Design the upper skin of a survey drone's right wing, 120 a year. With x outward from the centreline and y aft from the rotors' midpoint, in mm, it starts at the root rib, x 102. The leading edge runs through (102, -178), (250, -161), (550, -122), (850, -73), (1070, -18), (1190, 36) and (1250, 124), and the trailing edge straight from (102, 121) to (1250, 150). The upper surface stands 6.7 % of the chord above the chord plane at 10 % chord, then 9.5 at 30, 8.5 at 50, 5.4 at 70 and 1.8 at 90, plus 0.8 mm. A lower skin meets it on that plane. Ribs and webs below leave flat panels about 40 wide, but 54 over the aileron's servo and 85 beyond the aileron. An aileron hangs on cloth tape along the line (552, 84) to (1090, 116). Two bolt heads, 8.5 across, go in from above at x 411, y -93 and 57. Mean pressure at 4 g is 0.85 kPa, in full sun.

With support every 40 mm, the skin can be very thin. At 0.85 kPa, a panel of 0.7 mm ASA with held edges bows by under 0.1 mm. The one over the aileron's servo, 54 by about 75, bows by about 0.2 mm, which is still slight. The wider panels beyond the aileron bow by most of a millimetre, which I accept at the tip. Each further 0.1 mm would add about 25 g to this skin alone, so I stop at 0.7.

The sheet is vacuum-formed over a pattern and trimmed on the router. The surface opens toward the chord plane, so it lifts straight off. Its rim stands 0.08 mm above that plane, so that the two skins cannot hold each other apart.

The aileron's bay is cut 0.75 mm ahead of the hinge line and 1 mm clear at each end, which leaves a narrow gap for the tape to bridge. Its inner corners have 1.6 mm radii, so that cracks do not start there. Two 11 mm holes let the bolt heads through to their seats below, so the thin skin is never clamped.

The part in CadQuery (millimetres):

```python
"""Right upper skin, with z up from the chord plane. It is drawn as a left skin at the brief's x, then mirrored, so it lies at negative x."""

import math
import cadquery as cq

SEAM = 0.08  # each rim stands back this far from its parting
SKIRT = 6  # a pattern runs on this far below its parting
SPAN = 2500
ROOT_X = 102
UPPER_WALL, WING_EDGE = 0.7, 0.8
ROOT_TRAIL_Y, TIP_TRAIL_Y = 121, 150
LEAD = [(60, -183), (250, -161), (400, -142), (550, -122), (700, -100), (850, -73), (970, -47), (1070, -18), (1140, 8),
        (1190, 36), (1220, 61), (1238, 87), (1247, 110), (SPAN / 2, 124)]  # x, y of the leading edge
FOIL_AT = (0, 0.4, 1.25, 2.5, 5, 10, 20, 30, 40, 50, 60, 70, 80, 90, 100)  # per cent of the chord
WING_UPPER = (0, 1.2, 2.2, 3.2, 4.7, 6.7, 8.8, 9.5, 9.3, 8.5, 7.1, 5.4, 3.6, 1.8, 0)
AILERON_IN, AILERON_OUT, AILERON_CHORD_IN, AILERON_CHORD_OUT = 552, 1090, 48, 30
HINGE_GAP, END_GAP = 0.75, 1
BOOM_X = 411
BOOM_BOLTS = (-93, 57)


def between(rows, at):
    """The row at a place between the given ones, on curves that never overshoot them."""
    k = min(max(sum(r[0] <= at for r in rows) - 1, 0), len(rows) - 2)
    step = rows[k + 1][0] - rows[k][0]
    t, values = (at - rows[k][0]) / step, []
    for i in range(1, len(rows[0])):
        rates = [(b[i] - a[i]) / (b[0] - a[0]) for a, b in zip(rows, rows[1:])]
        pairs = (rates[max(k - 1, 0)], rates[k]), (rates[k], rates[min(k + 1, len(rates) - 1)])
        p, q = (2 * a * b / (a + b) if a * b > 0 else 0 for a, b in pairs)
        if not 0 <= t <= 1:
            values.append(rows[k][i] + rates[k] * step * t)
            continue
        values.append((1 + 2 * t) * (1 - t) ** 2 * rows[k][i] + t * t * (3 - 2 * t) * rows[k + 1][i] + step * t * (1 - t) * ((1 - t) * p - t * q))
    return values


def stations(rows, longest):
    """The rows' places, with more between them where they lie far apart."""
    places = [rows[0][0]]
    for a, b in zip(rows, rows[1:]):
        count = math.ceil((b[0] - a[0]) / longest)
        places += [a[0] + (b[0] - a[0]) * (i + 1) / count for i in range(count)]
    return places


def trail_y(x):
    return ROOT_TRAIL_Y + (TIP_TRAIL_Y - ROOT_TRAIL_Y) * (x - ROOT_X) / (SPAN / 2 - ROOT_X)


def foil(heights, lead, trail, edge, wall=0.0, lean=1.0):
    """(y, z) along one side of an aerofoil, so far inside its skin. Behind, it is a straight wedge."""
    chord, points = trail - lead, []
    for k, (at, height) in enumerate(zip(FOIL_AT, heights)):
        a, b = max(k - 1, 0), min(k + 1, len(FOIL_AT) - 1)
        slope = math.atan2(heights[b] - heights[a], FOIL_AT[b] - FOIL_AT[a]) if k else math.pi / 2
        points.append((lead + chord * at / 100 + wall * lean * math.sin(slope), chord * height / 100 + edge * min(at / 30, 1) - wall * math.cos(slope)))
    return points


def foil_curve(points):
    """The curve through an aerofoil's points in space, with a point of the skirt at either end."""
    steps = [-3] + [at + 3 * min(at, 10) ** 0.5 for at in FOIL_AT] + [116]
    return cq.Edge.makeSpline(points, parameters=steps)


def skin_section(points, x, drop):
    """One side of an aerofoil as a closed section that runs on below the nose and behind the trailing edge."""
    (nose, _), (y0, z0), (y1, z1) = points[0], points[-2], points[-1]
    chord = y1 - nose
    past = chord * 0.065
    line = [cq.Vector(x, nose - 0.001 * chord, -0.012 * chord), *(cq.Vector(x, y, z) for y, z in points),
            cq.Vector(x, y1 + past, z1 + past * (z1 - z0) / (y1 - y0))]
    foot = [cq.Vector(x, line[-1].y + 1, -drop), cq.Vector(x, line[0].y - 0.3, -drop)]
    return cq.Wire.assembleEdges([foil_curve(line), *(cq.Edge.makeLine(a, b) for a, b in zip([line[-1], *foot], [*foot, line[0]]))])


def lead_y(x):
    return between(LEAD, x)[0]


def sweep_at(x):
    return math.atan2(lead_y(x) - lead_y(x - 1), 1)


def wing_side(heights, wall):
    """The upper side of the left wing, standing up from its chord plane."""
    sections = []
    for x in stations(LEAD, 100):
        points = foil(heights, lead_y(x), trail_y(x), WING_EDGE, wall, math.cos(sweep_at(x)))
        sections.append(skin_section(points, x - wall * math.sin(sweep_at(x)), SKIRT + 1 + wall))
    return cq.Workplane(obj=cq.Solid.makeLoft(sections))


def hinge_y(x):
    """The aileron's hinge line in plan."""
    share = (x - AILERON_IN) / (AILERON_OUT - AILERON_IN)
    return trail_y(x) - AILERON_CHORD_IN - (AILERON_CHORD_OUT - AILERON_CHORD_IN) * share


def wing_trim():
    """What the router takes from a wing skin: all behind the trailing edge, and the aileron's bay."""
    inner, outer, root, tip = AILERON_IN - END_GAP, AILERON_OUT + END_GAP, ROOT_X - 10, SPAN / 2 + 10
    return (
        cq.Workplane("XY", origin=(0, 0, -1))
        .polyline([(root, trail_y(root)), (inner, trail_y(inner)), (inner, hinge_y(inner) - HINGE_GAP), (outer, hinge_y(outer) - HINGE_GAP),
                   (outer, trail_y(outer)), (tip, trail_y(tip)), (tip, TIP_TRAIL_Y + 30), (root, TIP_TRAIL_Y + 30)])
        .close()
        .extrude(40)
        .edges("|Z")
        .filter(lambda e: abs(e.Center().y + HINGE_GAP - hinge_y(e.Center().x)) < 0.01)
        .fillet(1.6)
    )


def wing_holes():
    return cq.Workplane("XY", origin=(0, 0, -1)).pushPoints([(BOOM_X, y) for y in BOOM_BOLTS]).circle(5.5).extrude(40)


def wing_skin():
    kept = cq.Workplane("XY", origin=(ROOT_X + 0.3, 0, SEAM)).box(SPAN / 2, 500, 60, centered=(False, True, False))
    return (
        wing_side(WING_UPPER, 0)
        .intersect(kept)
        .cut(wing_trim())
        .cut(wing_side(WING_UPPER, UPPER_WALL))
        .cut(wing_holes())
    )


result = wing_skin().mirror("YZ")
```
